- Joins a telescopic lid stay to the inside of a sheet-steel lid.
- Datum: the lid's inner face, which is 1.5 mm thick sheet.
- Stay pivot: 27.5 mm below that face, on an M5 screw. The stay pulls in a plane 5.3 mm from the lug's side face.
- Pull: 60 N while the lid moves; up to 600 N when the stay ends its travel.
- A battery lies 9.8 mm from that same side face, on the side away from the stay. The screw's head, 2.8 mm high, must fit there too.
- Each skate has two: 600 a year.

The end-stop pull decides the shape. It acts beside the lug, 6.8 mm from the middle of a 3 mm plate, so it bends it sideways with up to 600 x 6.8 = 4.1 N m. Where the lug meets the lid, a width of 56 mm then sees about 49 MPa. A lug as narrow as its eye would see over three times that and would dent the thin lid.

So it is a flat triangle of S235, laser-cut and welded on edge, 56 mm wide at the lid and tapering to a rounded eye. The hole is 5.5 mm for the M5, with 6 mm of metal below it. Plate and screw head together take 5.8 mm, which leaves 4 mm to the battery.

The model, in CadQuery:

```python
"""Stay lug. The origin lies on the screw hole's axis; Y points up to the lid, whose inner face is at Y = 27.5."""

import cadquery as cq

CLEAR = {3: 3.4, 4: 4.5, 5: 5.5, 6: 6.6, 8: 9, 10: 11}  # ISO 273 clearance holes
LID_T = 1.5
LID_TOP = 152
BRACKET_T = 3  # thickness of the lug's plate
STAY_HEAD = (160, 123)
STAY_LUG_W = 56


def symmetric(half):
    """The corners of a right half, and their mirror images."""
    return [*half, *[(-x, y) for x, y in half[::-1]]]


high, eye = LID_TOP - LID_T - STAY_HEAD[1], 9
lug = (
    cq.Workplane("XY")
    .polyline(symmetric([(eye - 2, -eye), (STAY_LUG_W / 2, high - 4), (STAY_LUG_W / 2, high)]))
    .close()
    .extrude(BRACKET_T)
    .edges("|Z").edges("<Y").fillet(6)
    .edges("|Z").edges(">>Y[-2]").fillet(3)
    .faces(">Z").workplane(origin=(0, 0, 0)).hole(CLEAR[5])
)

result = lug
```
